Each end of a 2.3 m cutting edge that is pulled through wet concrete needs a piece that gathers the concrete standing outside it and leads it inward. The edge is a flat upright strip, 102 mm high, and the piece bolts to its front face with two M10 bolts at mid-height, 40 and 110 mm in from the strip's end. The concrete pushes with about 0.65 N per millimetre of width. People walk beside the machine, and the piece must come off quickly for road transport; 80 a year, left and right together.

A single folded plate does this: a 150 mm flat bolts to the strip, and a 170 mm leaf turns 30° forward. The leaf reaches 147 mm farther out and 85 mm ahead, so the concrete slides along it toward the edge. The bend lies 15 mm past the strip's end.

The plate is 102 mm high like the strip, with its two 11 mm holes at mid-height. It is therefore the same upside down, and one part serves both ends.

The push on the leaf is about 96 N. Where the strip stops backing the plate, this bends it with 8.5 Nm, or 20 MPa at 5 mm thickness. Aluminium is strong enough and light to handle. The part is laser-cut, folded and powder coated, and its outer corners are rounded to 6 mm for the sake of shins.

The part in build123d (millimetres):

```python
"""Wing."""

import functools
import math
from build123d import *

piece = functools.cache
Z = Vector(0, 0, 1)
CLEAR = {3: 3.4, 4: 4.5, 6: 6.6, 8: 9, 10: 11, 12: 13.5}  # clearance holes
PLOUGH_Y = 1150
STRIP_H = 102
WING_BOLTS = (1040, 1110)
WING_T, WING_FLAT, WING_L, WING_ANGLE = 5, 150, 170, 30


def sin(degrees):
    return math.sin(math.radians(degrees))


def cos(degrees):
    return math.cos(math.radians(degrees))


def folded(plane, outside, t, r):
    """The section of a folded sheet: its outside runs through the points and turns left at each bend."""
    points = [Vector(p) for p in outside]
    inward = [Z.cross(b - a).normalized() for a, b in zip(points, points[1:])]
    mitres = [inward[0], *((a + b) / (1 + a.dot(b)) for a, b in zip(inward, inward[1:])), inward[-1]]
    inside = [p + m * t for p, m in zip(points, mitres)]
    with BuildSketch(plane) as section:
        with BuildLine():
            FilletPolyline(*points, radius=r + t)
            FilletPolyline(*inside, radius=r)
            Line(points[0], inside[0])
            Line(points[-1], inside[-1])
        make_face()
    return section.sketch


def circles(plane, d, places):
    """Holes of one size."""
    with BuildSketch(plane) as holes:
        with Locations(*places):
            Circle(d / 2)
    return holes.sketch


@piece
def make_wing():
    """The right one, about its bend on the wear strip's face."""
    with BuildPart() as wing:
        extrude(folded(Plane.XY, [(0, -WING_FLAT), (0, 0), (-WING_L * sin(WING_ANGLE), WING_L * cos(WING_ANGLE))], WING_T, 8), amount=STRIP_H / 2, both=True)
        fillet(wing.edges().filter_by(lambda e: math.isclose(e.length, WING_T)).group_by(Axis.Y)[-1], 6)  # blunt corners
        extrude(circles(Plane.YZ, CLEAR[10], [(y - PLOUGH_Y - 15, 0) for y in WING_BOLTS]), amount=-WING_T, mode=Mode.SUBTRACT)
    return wing.part


result = make_wing()
```
